A desktop robot measures distance with an upright head that pupils can unplug. This is the head's board; 10,000 are needed a year.

Datum: midway between the two transducers, x across, y up, mm.
- Transducers, 16 across, on the front at (±13, 0); two 0.8 mm pins each, 5 above and below centre
- Crystal, 11 × 4.6, on the front at (0, 7.6); 0.5 mm leads at x = ±2.44
- Angled plug on the back: four 0.64 mm pins at 2.54, at y = −8.65
- The plug's socket is 10.6 wide, stands right behind the board and reaches up to y = −9.9
- The robot's top surface is at y = −18.4
- Room: 80 wide, and up to y = 20
- The ranging circuit goes on the back
- Loads: its own few grams, and a hand pulling it out of the socket

The head is a circuit and must look like a face, so the board's own outline does both jobs: 1.6 mm FR4, routed to shape. Routing makes a curved edge as readily as a straight one.

The outline is 62.2 mm wide and 31 mm high. An arched brow rises to y = 14.5, which leaves 4.6 mm above the crystal. The cheeks bulge to x = ±31.1, about 10 mm beyond the transducer cans, and give the circuit on the back its room.

Below, the board narrows to a chin 19.2 mm wide. It ends at y = −16.5, so it clears the robot's top by 1.9 mm. The chin covers the front of the socket, and a head pushed backward leans on the socket as well as on its four pins. Nothing but the pins holds it against a forward pull.

Transducer and plug pins have 1.0 mm holes, the crystal's leads 0.8.

The model, in build123d:

```python
"""Face board."""

import math
from build123d import *

BOARD_T = 1.6
PITCH = 2.54  # pin headers
LEAD_HOLE = 0.8
PIN_HOLE = 1


def both(x, y):
    return [(x, y), (-x, y)]


def row(count, pitch):
    return [(k - (count - 1) / 2) * pitch for k in range(count)]


def spots(place, points):
    """Where points of a part's own xy plane lie once it is placed."""
    return [tuple((place * Pos(x, y)).position)[:2] for x, y in points]


EYE_H = 18.4
EYE_X = 13
BROW_H, BROW_END, CHEEK, JOWL, JAW, CHIN = 14.5, (26.4, 10.4), (31.1, 0), (27.6, -10.6), (14.4, -11.2), (9.6, -16.5)
BROW_R, JOWL_R, JAW_R = 4, 6, 1
TRANSDUCER_PINS = [(0, -5), (0, 5)]
CRYSTAL_Y = 7.6
CRYSTAL_PINS = both(2.44, 0)
SOCKET_H = 8.5
HEADER_BAR = 2.5
HEAD_PIN_Y = SOCKET_H + HEADER_BAR / 2 - EYE_H
HEAD_PINS = [(x, HEAD_PIN_Y) for x in row(4, PITCH)]
EYES = [Pos(x, y, BOARD_T) for x, y in both(EYE_X, 0)]
CRYSTAL = Pos(0, CRYSTAL_Y, BOARD_T)
FACE_LEAD_HOLES = [(PIN_HOLE, HEAD_PINS + [p for eye in EYES for p in spots(eye, TRANSDUCER_PINS)]), (LEAD_HOLE, spots(CRYSTAL, CRYSTAL_PINS))]


def face_outline():
    flip = lambda p: (-p[0], p[1])
    with BuildSketch() as outline:
        with BuildLine():
            ThreePointArc(flip(BROW_END), (0, BROW_H), BROW_END)
            for side in (tuple, flip):
                ThreePointArc(side(BROW_END), side(CHEEK), side(JOWL))
                Polyline(side(JOWL), side(JAW), side(CHIN))
            Line(CHIN, flip(CHIN))
        make_face()
        for corner, radius in ((BROW_END, BROW_R), (JOWL, JOWL_R), (JAW, JAW_R)):
            fillet([v for v in outline.vertices() if math.dist((abs(v.X), v.Y), corner) < 0.01], radius)
    return outline.sketch


outline = face_outline()
holes = FACE_LEAD_HOLES

with BuildPart() as bare:
    extrude(outline, BOARD_T, dir=(0, 0, 1))
    with BuildSketch():
        for d, places in holes:
            with Locations(*places):
                Circle(d / 2)
    extrude(amount=BOARD_T, mode=Mode.SUBTRACT)

result = bare.part
```
